- Handle on the rear end of a sealant gun's push rod, used to draw the rod back by up to 346 mm.
- Datum: the rod's shoulder, where 8 mm steps down to an M6 thread 13 mm long, pointing to the rear.
- Fingers hook round it from the front and pull with up to 100 N, often in gloves.
- At the end of forward travel its front face stops against a steel plate with a 10.3 mm opening round the rod. A hard squeeze there can bring 3,000 N. The plate is loose: it can tip about 7 degrees on the rod, and the frame stops its forward movement only below the rod.
- No sharp thread or rod end may be exposed.
- Room: 45 mm across, so that the thumb can work below it.
- Rain, dust and sealant. 50,000 a year.

A trumpet shape suits hooked fingers: a 12 mm neck flares with a 15 mm radius to a 40 mm rim. I mould it in PA6-GF30 and hollow it from behind, so that the walls stay thin and one core forms hollow, pocket and hole in a straight pull.

The 5 mm floor is clamped against the rod's shoulder by an M6 lock nut. A hexagon pocket, 10.2 mm across flats, keeps the nut from turning. The knob is 16.5 mm long, so the 13 mm thread ends inside it.

The pull is easy to bear. The forward stop is not: 3,000 N on the ring between 10.3 and 12 mm is about 100 MPa, close to what damp nylon takes. That contact has to be tested.

Nor does the plate stay flat on the neck. With no stop above the rod, a hard squeeze tips it and the load falls on one edge of the nylon, until at about 7 degrees the plate's hole bites the rod and takes the load off the knob. The frame holds the plate 17 mm below the axis and the hole's edges grip 3 mm apart, so each presses with 17 / 3 = 5.7 times the thrust, and a friction of 0.09 is enough. A straight coil spring between plate and frame would be in the way: with its end coils it has 4.5 turns of 0.9 mm wire, solid at about 4 mm, and the bite leaves it 3.7 mm. So I have asked the spring's designer for a conical one with the same turns and free length, of 1 mm wire, 11 mm across at the frame and 17 mm at the plate. Its turns nest, so it closes to about 2 mm, and the bite leaves its wide end 3.4 mm. Until the plate bites, the nylon's edge then bears only the push of that spring, under 30 N.

CAD program (FreeCAD, mm):

```python
"""Knob. A trumpet, hollow from behind, with a hexagon pocket for its nut"""

import math
import FreeCAD as App
import Part
from FreeCAD import Vector

KNOB_D, KNOB_L, KNOB_NECK, KNOB_RIM, KNOB_FLARE_R = 40, 16.5, 12, 4, 15
KNOB_THREAD = 6
KNOB_NUT_AF = 10
KNOB_FLOOR = 5
KNOB_BOWL = Vector(8, 0, 9)
KNOB_WALL = 2.5

rim, middle = KNOB_D / 2, KNOB_L - KNOB_RIM / 2
neck = Vector(KNOB_NECK / 2, 0, 0)
edge = Vector(rim, 0, KNOB_L - KNOB_RIM)
hollow = Vector(rim - KNOB_WALL - 0.5, 0, middle + 0.3)


def flare(start, end, radius):
    """Arc in the XZ plane that bulges to the left on its way from start to end"""
    chord = end - start
    sag = radius - math.sqrt(radius**2 - (chord.Length / 2) ** 2)
    left = Vector(-chord.z, 0, chord.x).normalize()
    return Part.Arc(start, (start + end) * 0.5 + left * sag, end).toShape()


def hexagon(af, z):
    """Hexagon wire, af across its flats, with corners on the X axis"""
    r = af / 2 / math.cos(math.pi / 6)
    points = [
        Vector(r * math.cos(i * math.pi / 3), r * math.sin(i * math.pi / 3), z)
        for i in range(6)
    ]
    return Part.makePolygon(points + points[:1])


back = Part.makePolygon([KNOB_BOWL, Vector(0, 0, KNOB_BOWL.z), Vector(0, 0, 0), neck])
lip = Part.makePolygon([
    edge,
    Vector(rim, 0, middle),
    Vector(rim - 0.2, 0, KNOB_L),
    Vector(rim - KNOB_WALL, 0, KNOB_L),
    hollow,
])
section = Part.Wire(
    back.Edges
    + [flare(neck, edge, KNOB_FLARE_R)]
    + lip.Edges
    + [flare(KNOB_BOWL, hollow, KNOB_FLARE_R + KNOB_WALL)]
)
knob = Part.Face(section).revolve(Vector(0, 0, 0), Vector(0, 0, 1), 360)
corners = [
    e for e in knob.Edges
    if e.isClosed() and e.Vertexes[0].X > rim / 2 and abs(e.Vertexes[0].Z - middle) > 0.01
]
knob = knob.makeFillet(1, corners)

# the nut's pocket widens by 1 degree towards the back
nut_af = KNOB_NUT_AF + 0.2
back_af = nut_af + 2 * KNOB_L * math.tan(math.radians(1))
pocket = Part.makeLoft(
    [hexagon(nut_af, KNOB_FLOOR), hexagon(back_af, KNOB_FLOOR + KNOB_L)], True, True
)
bore = Part.makeCylinder(KNOB_THREAD / 2 + 0.1, KNOB_L)

result = knob.cut(pocket).cut(bore)
Part.show(result)
```
